- Turns the outer two joints of a robot's wrist, with a second drive passing through its middle.
- All distances from the outer face of its bevel gear, toward the joint it carries.
- Gear: bore 60, 12.5 long with shim, two 4 × 4 × 12 keys, M60 × 1 nut.
- Crossed roller bearing 60 × 90 × 13, at 12.5 to 25.5.
- Lip seal for a 70 mm shaft, at 26 to 31.
- Knuckle: face at 40, 92 across, bore 72; six M4 threads on an 81 circle at 45, 90, 135, 225, 270 and 315°, and a 3 mm dowel at 67.5°.
- Two 6808 bearings inside, 52 × 7, at 0.5–7.5 and 33.5–40.5, with a turning shaft between them.
- Torque 75 N m peak; tilting moment 24 N m at rest. Grease inside, paint outside.
- A fitter must be able to set the joint's zero with a 4 mm key, which also drops into a slot in the fixed seal cap. The cap's face is at 31; its slot is 2 deep, runs from radius 43 outward and lies at 0°, in line with a gear key.
- Yearly need: 300.

It has a thin wall between two sets of bearings and a surface that a seal rubs on. 42CrMo4 suits both: it is strong, and the 70 mm track can be induction-hardened. The piece is turned and milled, and then the track and seats are ground.

Outside, the steps run from the M60 × 1 thread over a 60 mm seat for gear and bearing to the track, an 8 mm flange and a 71.95 mm nose that centres the knuckle. Inside, a 52 mm seat at each end leaves a 48.5 mm bore between two shoulders.

The keyseats leave 1.5 mm of steel over the first inner bearing. That is the thinnest place. Each key carries 75 / (2 × 0.03) = 1,250 N, about 70 MPa on its side.

Six M4 at roughly 6.5 kN each hold 6 × 6,500 × 0.15 × 0.0405 = 237 N m by friction. A 4 mm slot in the flange's rim is the zero mark.

The model, in FreeCAD:

```python
"""J4 spindle. The gear's outer face lies on z = 0 and the knuckle toward -z, so the brief's distances run down from there."""

import math
import FreeCAD as App
import Part
from FreeCAD import Vector

J4_TO_J5 = 125
LEAD = 0.5                                 # lead-in chamfer
SLIP = 0.05
K5, H7 = 0.005, 0.015                      # over size: a seat that takes an inner ring, and a bore that slides on a ring or a seat
KEY, KEY_DEPTH, KEYSEAT_LONG = 4, 2.5, 22   # DIN 6885 B, two to a gear, in seats that run out at the tip
MARK = 20, 4                               # a zero mark; at zero a 4 mm key drops into both marks of an axis
SMALL_DOWEL = (3, 10)
CLEAR = {3: 3.4, 4: 4.5, 5: 5.5, 6: 6.6, 8: 9, 10: 11, 12: 13.5}
COUNTERBORE = {3: 6.5, 4: 8, 5: 10, 6: 11, 8: 15, 10: 18, 12: 20}
Z = Vector(0, 0, 1)


def sin(a):
    return math.sin(math.radians(a))


def cos(a):
    return math.cos(math.radians(a))


def polar(r, *angles):
    return tuple((r * cos(a), r * sin(a)) for a in angles)


def revolved(points):
    """A solid of revolution about Z from (radius, z) corners."""
    corners = [Vector(r, 0, z) for r, z in points]
    return Part.Face(Part.makePolygon(corners + corners[:1])).revolve(Vector(0, 0, 0), Z, 360)


def length(steps):
    return sum(step[1] for step in steps)


def flank(steps, top, way):
    """The corners (radius, z) of one side of a turned piece; way is 1 outside, -1 inside. Proud edges are chamfered."""
    points, z = [], top
    for k, (d, long) in enumerate(steps):
        r = d / 2
        drops = [way * (d - steps[i][0]) / 2 if 0 <= i < len(steps) else 9 for i in (k - 1, k + 1)]
        c0, c1 = (min(LEAD, drop / 4, long / 3) if drop > 0.1 else 0 for drop in drops)
        points += [(r - way * c0, z), (r, z - c0)] if c0 else [(r, z)]
        z -= long
        points += [(r, z + c1), (r - way * c1, z)] if c1 else [(r, z)]
    return points


HUB, SHIM = 12, 0.5                        # a mitre gear's length, and the shim behind it
GEAR_SEAT = HUB + SHIM
BEARING_D, BEARING_WIDE, SHOULDER = 52, 7, 48.5     # B6808; shoulder: the bore behind the outer ring
RUNS_IN_BORE, RUNS_IN_WIDE = 60, 13        # RB6013
MITRE_WEB = 3
TIP = [teeth - MITRE_WEB for teeth in (45, 33)]     # from the apex to a gear's outer face
LIP = 5
RELIEF = (1.5, 2)
KNUCKLE_D, PILOT, INLET = 92, 72, 43       # the J5 knuckle
SPINDLE_T, SPINDLE_SCREWS, SPINDLE_DOWEL = 8, (45, 90, 135, 225, 270, 315), 67.5      # the flange of a steel spindle, and the angles of its holes
TRACK, NOSE, PCD = 70, 3.5, 81             # a seal runs on the track

# The steel shaft that carries the next knuckle, as (diameter, length) steps from the top down
joint = TIP[0] + INLET - J4_TO_J5
gear_and_bearing = GEAR_SEAT + RUNS_IN_WIDE
outside = [
    (RUNS_IN_BORE, LIP),
    (RUNS_IN_BORE + K5, gear_and_bearing),
    (TRACK, -joint - SPINDLE_T - gear_and_bearing),
    (KNUCKLE_D, SPINDLE_T),
    (PILOT - SLIP, NOSE),
]
first = (BEARING_D + H7, BEARING_WIDE + LIP + SHIM)
last = (BEARING_D + H7, BEARING_WIDE + TIP[1] + GEAR_SEAT - INLET + NOSE)
inside = [first, (SHOULDER, length(outside) - length([first, last])), last]
blank = revolved(flank(outside, LIP, 1) + flank(inside, LIP, -1)[::-1])

# Thread relief
r = RUNS_IN_BORE / 2
low, high = LEAD - RELIEF[1], LEAD
cuts = [revolved([(r - RELIEF[0] / 2, low), (r + 1, low), (r + 1, high), (r - RELIEF[0] / 2, high)])]

# Keyseats
floor = r - KEY_DEPTH
seat_top = KEYSEAT_LONG - KEY - HUB
a = Vector(floor, KEY / 2, seat_top)
b = Vector(floor, KEY / 2, -HUB)
c = Vector(floor, -KEY / 2, -HUB)
d = Vector(floor, -KEY / 2, seat_top)
keyseat_wire = Part.Wire([
    Part.LineSegment(a, b).toShape(),
    Part.Arc(b, Vector(floor, 0, -HUB - KEY / 2), c).toShape(),
    Part.LineSegment(c, d).toShape(),
    Part.LineSegment(d, a).toShape(),
])
keyseat = Part.Face(keyseat_wire).extrude(Vector(KEY_DEPTH + 1, 0, 0))
cuts += [keyseat, keyseat.rotated(Vector(0, 0, 0), Z, 180)]

# Counterbored screw holes in the flange
flange = joint + SPINDLE_T
sunk = 4.5
for x, y in polar(PCD / 2, *SPINDLE_SCREWS):
    cuts.append(Part.makeCylinder(CLEAR[4] / 2, SPINDLE_T, Vector(x, y, joint)))
    cuts.append(Part.makeCylinder(COUNTERBORE[4] / 2, sunk, Vector(x, y, flange - sunk)))

# The hole that slides onto a dowel, from the joint face
x, y = polar(PCD / 2, SPINDLE_DOWEL)[0]
cuts.append(Part.makeCylinder((SMALL_DOWEL[0] + 0.02) / 2, 5.5 + 1, Vector(x, y, joint - 1)))

# The zero mark in the rim of a flange, on +x
cuts.append(Part.makeBox(1.5 + 1, MARK[1], MARK[0],
                         Vector(KNUCKLE_D / 2 - 1.5, -MARK[1] / 2, flange - SPINDLE_T / 2 - MARK[0] / 2)))

result = blank
for tool in cuts:
    result = result.cut(tool)
result = result.removeSplitter()
Part.show(result)
```
